A 12 kg home robot carries its 1.08 kg battery, 136 × 58 mm in plan, on a removable door in its belly, which a technician handles with bare hands. From the middle of the opening, which measures 181.6 × 65.6 mm with 6 mm corners, four M4 standoffs stand at x = ±81 and y = ±24 mm, and their ends lie 3 mm above the belly's surface. The battery rests on foam pads on the door's upper side; the door must not hang below the belly, and it must survive the whole robot grounding on its middle. Yearly need: 2,000.

Grounding is the hard case: 118 N in the middle of a 162 mm span gives 4.8 N·m. A flat steel plate 64 mm wide and 3 mm thick sees 50 MPa from that. At 1.5 mm it would be 200 MPa, about where this soft steel yields. Three millimetres also fills the step between standoffs and belly exactly, so the door lies flush without a fold; only its four screw heads stand 2.2 mm proud.

The plate is 180 × 64 mm with 6 mm corners, which leaves 0.8 mm all round in the opening. Four 4.5 mm holes take M4 screws with some play for the standoffs. It is laser cut from DC01, needs no tool of its own, and is tumbled to break the edges before zinc plating, because fingers hold it by them.

The part in CadQuery (millimetres):

```python
"""Battery door. Carries the battery, flush with the belly.

The origin is on the floor under the middle of the wheel axle, with y to the rear and z up; the middle of the opening is at x = 0, y = 91, and the belly's surface at z = 38.
"""

import cadquery as cq

CHASSIS_Z, CHASSIS_T = 54, 3
CHASSIS_TOP = CHASSIS_Z + CHASSIS_T
BATTERY_Y = 91
DOOR, DOOR_STANDOFF = (180, 64), 16
DOOR_SCREWS = [(x, BATTERY_Y + y) for x in (-81, 81) for y in (-24, 24)]
CLEAR_HOLE = {3: 3.4, 4: 4.5, 5: 5.5}

DOOR_TOP = CHASSIS_TOP - DOOR_STANDOFF

result = (
    cq.Workplane("XY")
    .workplane(offset=DOOR_TOP - CHASSIS_T)
    .center(0, BATTERY_Y)
    .rect(*DOOR)
    .extrude(CHASSIS_T)
    .edges("|Z")
    .fillet(6)
    .cut(
        cq.Workplane("XY")
        .workplane(offset=DOOR_TOP - CHASSIS_T)
        .pushPoints(DOOR_SCREWS)
        .circle(CLEAR_HOLE[4] / 2)
        .extrude(CHASSIS_T)
    )
)
```
